When the battery of a spraying drone slides down onto its connector, water and fertiliser dust must stay out of the contacts. Please design the seal.

Take z from the frame's deck, upward. The connector, 96 x 22 mm with 4 mm corners, stands up through a deck opening of 97 x 23 mm and can float sideways by 1 mm in all. The battery's head comes down with a rim round the connector: 106 x 32 mm outside with 8 mm corners, 97 x 23 mm inside, stopping at z = 3.

The battery's latch must still close by hand, so the seal has to be soft. The pack is changed many times a day. We need 30,000 a year.

The rim stops 3 mm above the deck, so a flat ring 4 mm thick is squeezed by 1 mm, or 25 per cent. Solid rubber would push back too hard for a latch shut by hand. I use closed-cell EPDM sponge; open cells would let water seep through at so light a squeeze.

The outline matches the rim, 106 x 32 mm, so the whole rim presses on sponge. The window is the connector's own size, 96 x 22 mm. The ring therefore hugs the connector and covers the gap in the deck, and it yields when the connector floats. This leaves a band 5 mm wide, of which 4.5 mm lies on the deck.

The sponge is self-adhesive and stays on the deck when the battery leaves. A flat ring of constant thickness is cut from sheet on a steel-rule die, which costs little and needs no mould.

The model, in CadQuery:

```python
"""Connector seal. Sponge that hugs the connector and is pressed onto the deck by the rim under the battery's head."""

import cadquery as cq

CONNECTOR = (96, 22)
CONNECTOR_SEAL = (5, 4)

length, width = [v + 2 * CONNECTOR_SEAL[0] for v in CONNECTOR]
thickness = CONNECTOR_SEAL[1]

seal = cq.Workplane("XY").rect(length, width).extrude(thickness).edges("|Z").fillet(8)
window = cq.Workplane("XY").rect(*CONNECTOR).extrude(thickness).edges("|Z").fillet(4)

result = seal.cut(window)
```
